The forearm of a welding robot needs its middle section, joining the roll hub to the wrist fork. Rear face is zero, front face 252 mm ahead.

The hub has a 118 mm face, a 66 mm spigot 4 mm long, eight M6 threads on 104 mm (from 22.5°) and a 5 mm dowel hole at radius 52 and 0°. The fork has an equal spigot; its eight M6 screws, on 78 mm from 22.5°, come from the fork's side, with an equal dowel at radius 39 and 0°. Angles start at the robot's right, with roll at zero. The torch tube and its wires fill 52 mm in the middle.

Roll must end mechanically beyond ±150°. A 24 mm round buffer stands on the elbow, 76 mm straight below the axis, from 2 behind zero to 24 ahead. The elbow drive can bend this section with 600 N m; the roll drive gives 90 N m. Spatter lands on it. Make 400 yearly.

A hollow body with a flange at one end, a thick flare at the other and a stop on its side is one sand casting in A356, cast round a straight core. The bore is 62 mm, which clears the wires by 5 mm all round. Outside it narrows to 78 mm, an 8 mm wall. There 600 N m on 28,000 mm³ gives 21 MPa.

The 118 mm rear flange is 14 mm thick. It is faced behind down to 91 mm, so the M6 washers sit flat. The front flares to 94 mm to surround the fork's threads, since those screws arrive from the other side. Each end gets a 66 mm recess and a dowel hole.

A flat-sided lug, 20 mm wide and reaching to radius 80, stands at the top at zero. It meets the buffer at about ±163°.

The model, in build123d:

```python
"""Forearm tube. y runs forward along the roll axis and z up; the rear face, the brief's zero, stands at y = 98."""

import math
from bisect import bisect
from collections import namedtuple
from functools import cache
from itertools import accumulate
from build123d import *

Holes = namedtuple("Holes", "kind d way top bottom points")  # kind: drill, flat, ream, ream through, tap, tap through
Bore = namedtuple("Bore", "d way top bottom centre lead", defaults=((0, 0), 0))  # lead: the chamfer at its mouth


def polar(radius, angle, centre=(0, 0)):
    return centre[0] + radius * math.cos(math.radians(angle)), centre[1] + radius * math.sin(math.radians(angle))


def ring(pcd, count, start=0.0, centre=(0, 0)):
    return [polar(pcd / 2, start + 360 * k / count, centre) for k in range(count)]


FOREARM = 640
DRAFT = 1.5
SLOPE = math.tan(math.radians(DRAFT))
PITCH = {3: 0.5, 4: 0.7, 5: 0.8, 6: 1.0, 8: 1.25, 10: 1.5, 12: 1.75, 16: 2.0, 20: 2.5}
CLEAR = {3: 3.4, 4: 4.5, 5: 5.5, 6: 6.6, 8: 9, 10: 11, 16: 18}
HUB_D = 118
TUBE_START = 98
TUBE_END = 350
FLANGE_T = 14
FLARE_D = 94
SPIGOT_D = 66
TUBE_ROWS = [(104, -44, 44, -44, 44, 2), (120, -43, 43, -43, 43, 2), (150, -42, 42, -42, 42, 3), (230, -40, 40, -40, 40, 3.2), (290, -39, 39, -39, 39, 2.8), (312, -42, 42, -42, 42, 2.2),
             *((y, *[-FLARE_D / 2, FLARE_D / 2] * 2, 2) for y in (332, TUBE_END + 6))]
TUBE_BORE = 62
TUBE_SEATS = [Bore(SPIGOT_D, "-Y", TUBE_START, TUBE_START + 5, lead=0.5), Bore(SPIGOT_D, "+Y", TUBE_END, TUBE_END - 5, lead=0.5)]
TUBE_HOLES = Holes("drill", CLEAR[6], "-Y", TUBE_START, TUBE_START + FLANGE_T, ring(104, 8, 22.5))
TUBE_TAPS = Holes("tap", 6, "+Y", TUBE_END, TUBE_END - 16, ring(78, 8, 22.5))  # the fork's screws are driven from its gap
TUBE_DOWELS = [Holes("ream", 5, "-Y", TUBE_START, TUBE_START + 8, [(52, 0)]), Holes("ream", 5, "+Y", TUBE_END, TUBE_END - 9, [(39, 0)])]
TUBE_ROOT = 91  # the flange is faced behind down to this diameter
ROLL_LUG_W, ROLL_LUG_TIP = 20, 80  # its flat sides meet the fourth axis's buffer


def outward(way):
    return Vector(*(float(way[0] + "1") * (way[1] == name) for name in "XYZ"))


def on(way, level, point=(0, 0)):
    """The work plane that faces `way` at this level, with its origin at the point."""
    place = list(point)
    place.insert("XYZ".index(way[1]), level)
    return Plane(tuple(place), x_dir=(0, 1, 0) if way[1] == "X" else (1, 0, 0), z_dir=outward(way))


def spin(points, plane=Plane.XY, mode=Mode.ADD, radii=None):
    """Revolves an outline of (diameter, z) about the plane's normal; radii rounds the corners with these numbers."""
    with BuildSketch(Plane(plane.origin, x_dir=plane.x_dir, z_dir=-plane.y_dir), mode=Mode.PRIVATE) as outline:
        Polygon(*[(d / 2, z) for d, z in points], align=None)
        for k, radius in (radii or {}).items():
            fillet(outline.vertices().sort_by_distance((points[k][0] / 2, points[k][1], 0))[0], radius)
    revolve(outline.sketch, Axis(plane.origin, plane.z_dir), mode=mode)


def disc(d, start, end, bore=0, plane=Plane.XY, mode=Mode.ADD):
    spin([(bore, start), (d, start), (d, end), (bore, end)], plane, mode)


def slab(plane, width, height, amount, radius=0, taper=0, mode=Mode.ADD):
    with BuildSketch(plane, mode=Mode.PRIVATE) as outline:
        RectangleRounded(width, height, radius) if radius else Rectangle(width, height)
    extrude(outline.sketch, amount, taper=taper, mode=mode)


def drill(*patterns, frames=(Location(),)):
    """Cuts hole patterns. A blind thread or reamed hole has its pilot drilled deeper, and ends in the drill's point."""
    tools = []
    for holes in patterns:
        d, deep = holes.d, abs(holes.top - holes.bottom)
        outline = [(0, 0), (d, 0), (d, -deep), (0, -deep)]
        if holes.kind in ("tap", "ream"):
            pilot, more = (round(d - PITCH[d], 1), 2 * PITCH[d]) if holes.kind == "tap" else (d - 0.2, 1)
            outline[3:] = [(pilot, -deep), (pilot, -deep - more), (0, -deep - more - 0.18 * pilot)]
        with BuildPart(mode=Mode.PRIVATE) as tool:
            spin(outline)
        tools += [frame * place * tool.part.solid() for frame in frames for place in seats(holes)]
    add(tools, mode=Mode.SUBTRACT)


def bore(*bores):
    for b in bores:
        deep = abs(b.top - b.bottom)
        mouth = [(b.d + 2 * b.lead, 0), (b.d, -b.lead)] if b.lead else [(b.d, 0)]
        spin([(0, 0), *mouth, (b.d, -deep), (0, -deep)], on(b.way, b.top, b.centre), Mode.SUBTRACT)


def face_off(way, level):
    slab(on(way, level), 2000, 2000, 100, mode=Mode.SUBTRACT)


def seats(holes, level=None, way=None):
    """A place at each hole, facing out of it."""
    return [on(way or holes.way, holes.top if level is None else level, p).location for p in holes.points]


def section(row, along, parting, taper, slope):
    """One outline. Fullness 2 is an ellipse and 8 nearly square; taper narrows its upper end."""
    level, a0, a1, x0, x1, fullness = row
    middle, half, spans, edges = (a0 + a1) / 2, (a1 - a0) / 2, 16, []
    place = (lambda a, x, s=level: Vector(x, a, s)) if along == "z" else (lambda a, x, s=level: Vector(x, s, a))
    for high in (x1 - parting, x0 - parting):
        lean, fine = min(slope * abs(high), 0.6 * half), []
        for k in range(401):
            cos, sin = math.cos(k * math.pi / 400), math.sin(k * math.pi / 400)
            across, rise = math.copysign(abs(cos) ** (2 / fullness), cos), abs(sin) ** (2 / fullness) * (0 < k < 400)
            fine.append(place(middle + (half - lean * rise) * across, parting + high * rise * (1 - taper * max(across, 0) ** 2)))
        run = [0, *accumulate((b - a).length for a, b in zip(fine, fine[1:]))]
        spots = [(bisect(run, s := run[-1] * k / spans) - 1, s) for k in range(1, spans)]
        points = [fine[0], *(fine[i] + (fine[i + 1] - fine[i]) * ((s - run[i]) / (run[i + 1] - run[i])) for i, s in spots), fine[-1]]
        ways = [place(-lean, way * high, 0).normalized() * (run[-1] / spans) for way in (1, -1)]
        edges.append(Edge.make_spline(points, ways, parameters=list(range(spans + 1)), scale=False))
    return Wire(edges)


def even(rows, count):
    """Rows at even steps, on curves that pass through the given ones and never overshoot them."""
    steps = [math.hypot(b[0] - a[0], max(abs(v - u) for u, v in zip(a[1:5], b[1:5]))) for a, b in zip(rows, rows[1:])]
    rates = [[(v - u) / h for u, v in zip(a, b)] for a, b, h in zip(rows, rows[1:], steps)]
    slopes = [rates[0], *([2 * p * q / (p + q) if p * q > 0 else 0 for p, q in zip(a, b)] for a, b in zip(rates, rates[1:])), rates[-1]]
    out = []
    for i in range(count):
        s, k = i * sum(steps) / (count - 1), 0
        while k < len(steps) - 1 and s > steps[k]:
            s, k = s - steps[k], k + 1
        t, h = s / steps[k], steps[k]
        out.append([(1 + 2 * t) * (1 - t) ** 2 * a + t * (1 - t) ** 2 * h * p + t * t * (3 - 2 * t) * b + t * t * (t - 1) * h * q for a, b, p, q in zip(rows[k], rows[k + 1], slopes[k], slopes[k + 1])])
    return out


def body(rows, along, count, parting=0, taper=0, slope=SLOPE):
    """A smooth solid along y or z through the rows."""
    return Solid.make_loft([section(row, along, parting, taper, slope) for row in even(rows, count)])


def roof(way, level, pull, half):
    """Trims an end that stands across the parting to two drafted faces, which come down to the level `half` away from it."""
    plane = Plane(outward(way) * (level * float(way[0] + "1")), x_dir=outward(pull), z_dir=outward(pull).cross(outward(way)))
    with BuildSketch(plane, mode=Mode.PRIVATE) as outline:
        Polygon((-400, (half - 400) * SLOPE), (0, half * SLOPE), (400, (half - 400) * SLOPE), (400, 100), (-400, 100), align=None)
    extrude(outline.sketch, 1000, both=True, mode=Mode.SUBTRACT)


@cache
def tube_skin():
    with BuildPart() as part:
        add(body(TUBE_ROWS, "y", 28))
        roof("+Y", TUBE_END + 2, "+X", FLARE_D / 2)
        with BuildPart():
            disc(HUB_D, TUBE_START - 8, TUBE_HOLES.bottom + 8, plane=on("+Y", 0))
            slab(on("+Y", TUBE_START - 8, (0, ROLL_LUG_TIP / 2 + 2)), ROLL_LUG_W, ROLL_LUG_TIP, FLANGE_T + 16)
            roof("+Z", ROLL_LUG_TIP, "+X", ROLL_LUG_W / 2)
            roof("-Y", TUBE_START - 2, "+X", HUB_D / 2)
            roof("+Y", TUBE_HOLES.bottom + 2, "+X", HUB_D / 2)
    return part.part


with BuildPart() as part:
    add(tube_skin())
    disc(TUBE_BORE, 0, FOREARM, plane=on("+Y", 0), mode=Mode.SUBTRACT)
    face_off("-Y", TUBE_START)
    face_off("+Y", TUBE_END)
    disc(2 * ROLL_LUG_TIP + 10, 0, 6, TUBE_ROOT, on("+Y", TUBE_HOLES.bottom), Mode.SUBTRACT)
    bore(*TUBE_SEATS)
    drill(TUBE_HOLES, TUBE_TAPS, *TUBE_DOWELS)

result = part.part
```
